- Closes the rear opening in the back of an unmanned aircraft, over the fuel tank and the engine's air pipe. It comes off for service.
- Datum: the opening's front end. The opening is 720 mm long, about 265 wide at its straight side edges, and the fuselage's back rises about 75 mm above them.
- The outside continues the fuselage's curve, whose wall is 3.2 mm polycarbonate.
- Behind each side edge a bonded rail rises 15 mm and can take fixings.
- An air pipe of 77 mm bore ends under the cover in an oval mouth, 103 × 77 mm, centred 517 mm aft. A scoop bonded on top, from 254 to 694 mm aft, feeds it.
- Air at 120 km/h can lift it with about 130 N. Sun, rain and petrol vapour.
- 12 a year, without production dies.

The cover must match a double-curved back and come off often, at a volume that pays only for a simple mould. Glass cloth and epoxy, laid up in a female mould and painted, gives a true outside. The sides lean inward above the seam, so the cover leaves the mould freely. The wall is 3.2 mm, flush with the fuselage.

Polycarbonate like the fuselage's would not stand the petrol vapour: it crazes and cracks where it is stressed, as round the screw holes, and bare sheet turns brittle in the sun. The painted laminate stands both; at about 1.3 kg the cover weighs 0.4 kg more. The polycarbonate fuselage grows and shrinks more than this laminate, by about 0.05 mm a metre for each degree. At 40 °C above or below the temperature of fitting, that is 1.4 mm over the opening's length and 0.7 mm at the end screws, where a round 3.4 mm hole would leave only 0.2 mm of play. So the screw holes are slots, 3.4 × 5 mm along the seam, which leave 1 mm each way, and the gap at each end is 1 mm. The scoop is nylon, which also grows more than the laminate, so it is bonded on with an elastic adhesive.

Eight slots a side, 98 mm apart and 8 mm above the seam, put M3 screws into the rails. Shared by sixteen screws, 130 N is about 8 N each; the close pitch is there to keep a thin edge from lifting between them. A gap of 0.5 mm at the seam and 1 mm at both ends lets the cover drop in.

The air opening is 98 × 70 mm with 34 mm corners, so it closely follows the pipe's oval mouth. Seen along the pipe, which rises at 48°, its 5,870 mm² shrink to about 4,360 against the pipe's 4,660, so the cover hardly throttles the cooling air.

CAD program (build123d, mm):

```python
"""Rear cover."""

import math
from functools import cache
from build123d import *

def aim(origin, z, x=None):
    """A place at origin whose z, and x if given, point that way."""
    return Location(Plane(origin, x_dir=x, z_dir=z))


def across(place):
    """The same place on the port side."""
    plane = Plane(place)
    return aim(*((v.X, -v.Y, v.Z) for v in (plane.origin, plane.z_dir, plane.x_dir)))


def sided(place, side):
    return place if side > 0 else across(place)


PORT, STARBOARD = -1, 1
SIDES = {PORT: "Port", STARBOARD: "Starboard"}
LOWER = -1
CLEAR = {3: 3.4, 4: 4.5, 5: 5.5, 6: 6.6, 8: 9}  # clearance holes
LINES = [(13, 0, 369, 369), (13, 26, 339, 401), (53, 55, 331, 447), (136, 84, 331, 519), (252, 114, 334, 576), (401, 132, 336, 613),
         (560, 139, 340, 635), (740, 140, 344, 641), (930, 140, 350, 634), (1120, 140, 354, 623), (1350, 140, 358, 616), (1620, 140, 363, 619),
         (1900, 140, 366, 625), (2150, 138, 370, 632), (2330, 134, 371, 633), (2450, 121, 378, 635), (2506, 94, 406, 630), (2535, 64, 441, 618)]
FULL_SIDE, FULL_CROWN, FULL_KEEL, TUMBLEHOME = 0.085, 0.03, 0.064, 0.09
WALL = 3.2
COVER_GAP = 0.5
END_GAP, SCREW_SLOT = 1, 5  # the polycarbonate fuselage grows and shrinks more than this cover of glass cloth and epoxy
SEAM_SLOPE = 1.3
NOSE_SEAM, NOSE_COVER = Pos(0, 0, 434) * Rot(0, -SEAM_SLOPE, 0), 1007
REAR_SEAM, REAR_COVER = Pos(1278, 0, 541) * Rot(0, -SEAM_SLOPE, 0), 720
SEAM_KNEE = (NOSE_SEAM * Pos(NOSE_COVER, 0, 0)).position
SEAM_RISE = REAR_SEAM.position - SEAM_KNEE
CENTRE_SEAM, CENTRE_COVER = Pos(SEAM_KNEE) * Rot(0, -math.degrees(math.atan2(SEAM_RISE.Z, SEAM_RISE.X)), 0), SEAM_RISE.length
COVERS = {"nose": (NOSE_SEAM, (90, NOSE_COVER - 3), [107 + 88.5 * k for k in range(11)]),
          "centre": (CENTRE_SEAM, (5, CENTRE_COVER - 5), [20 + 82 * k for k in range(4)]),
          "rear": (REAR_SEAM, (3, REAR_COVER - 1), [20 + 98 * k for k in range(8)])}
SCREW_ABOVE_SEAM = 8
AIR_PORT = (1795, 98, 70, 34)  # opening under the scoop, over the air pipe's mouth: x from the aircraft's nose, length, width, corner


def solve(f, low, high):
    """Where the rising function f passes zero."""
    for _ in range(26):
        middle = (low + high) / 2
        low, high = (low, middle) if f(middle) > 0 else (middle, high)
    return middle


def hull_point(s, turn, inset=0):
    """A point of the fuselage: s counts the rows, turn runs from the crown down the starboard side."""
    if inset:
        p = Vector(hull_point(s, turn))
        return tuple(p - (Vector(hull_point(s + 1e-4, turn)) - p).cross(Vector(hull_point(s, turn + 1e-4)) - p).normalized() * inset)
    k = min(int(s), len(LINES) - 2)
    t, c = s - k, math.cos(turn)
    before, after = ([2 * a - b for a, b in zip(LINES[i], LINES[j])] for i, j in ((0, 1), (-1, -2)))
    rows = [before, *LINES, after][k:k + 4]
    weights = ((1 - t) ** 3, 3 * t ** 3 - 6 * t * t + 4, 3 * (t + t * t - t ** 3) + 1, t ** 3)  # cubic B-spline
    x, half, keel, crown = (sum(w * row[j] for w, row in zip(weights, rows)) / 6 for j in range(4))
    full = (FULL_SIDE * (1 - c * c) + FULL_CROWN * c * (c + 1) / 2 + FULL_KEEL * c * (c - 1) / 2) * math.tanh(x / 250)
    y = half * (math.sin(turn) + full * math.sin(3 * turn)) / (1 - full) * (1 - TUMBLEHOME * c)
    return x, y, (keel + crown) / 2 + (crown - keel) / 2 * (c - full * math.cos(3 * turn)) / (1 - full)


def on_hull(x, z=None, y=None, face=LOWER):
    """A place on the outside with z along its normal: on the starboard side at height z, or on the belly or back at y."""
    s = solve(lambda s: hull_point(s, 0)[0] - x, 0, len(LINES) - 1)
    if z is not None:
        turn = solve(lambda a: z - hull_point(s, a)[2], 0, math.pi)
    else:
        base = math.pi * (face == LOWER)
        turn = base + face * solve(lambda a: hull_point(s, base + face * a)[1] - y, -1.2, 1.2)
    point = Vector(hull_point(s, turn))
    normal = point - Vector(hull_point(s, turn, 1))
    return aim(point, normal, Vector(1, 0, 0) - normal * normal.X)


@cache
def hull(inset=0, start=90):
    """The fuselage as one solid, less inset all round; its sections start so many degrees from the crown."""
    rings, steps = [], [0.15, 0.4, 0.7, 1, 1.35, 1.7, *(2 + k / 2 for k in range(2 * len(LINES) - 5))]
    for s in steps:
        points = [hull_point(s, math.radians(start) + k * math.pi / 16, inset) for k in range(32)]
        if s in (steps[0], steps[-1]):
            x = sum(p[0] for p in points) / 32
            points = [(x, y, z) for _, y, z in points]
        rings.append(Wire([Edge.make_spline(points, periodic=True, parameters=list(range(33)))]))
    return Solid.make_loft(rings)


@cache
def cover_screws(cover, side):
    seam, _, spots = COVERS[cover]
    return [sided(on_hull(p.X, z=p.Z), side) for p in ((seam * Pos(x, 0, SCREW_ABOVE_SEAM)).position for x in spots)]


def block(x, y, z, place=Location(), mode=Mode.ADD):
    """A box between the given limits."""
    with Locations(place * Pos(x[0], y[0], z[0])):
        Box(x[1] - x[0], y[1] - y[0], z[1] - z[0], align=Align.MIN, mode=mode)


def window(spots, width, height, radius=0, mode=Mode.SUBTRACT):
    with Locations(*spots):
        RectangleRounded(width, height, radius, mode=mode) if radius else Rectangle(width, height, mode=mode)


def cover_holes(cover):
    return [COVERS[cover][0].inverse() * place for side in SIDES for place in cover_screws(cover, side)]


def air_port():
    with BuildSketch() as port:
        window([(AIR_PORT[0] - REAR_SEAM.position.X, 0)], *AIR_PORT[1:], Mode.ADD)
    return port.face()


with BuildPart() as part:
    add(REAR_SEAM.inverse() * hull())
    block((END_GAP, REAR_COVER - END_GAP), (-200, 200), (COVER_GAP, 300), mode=Mode.INTERSECT)
    add(REAR_SEAM.inverse() * hull(WALL), mode=Mode.SUBTRACT)
    extrude(air_port(), amount=200, mode=Mode.SUBTRACT)
    for place in cover_holes("rear"):
        with BuildSketch(Plane(place)):
            SlotOverall(SCREW_SLOT, CLEAR[3])  # along the seam
        extrude(amount=WALL + 1, both=True, mode=Mode.SUBTRACT)

result = part.part
```
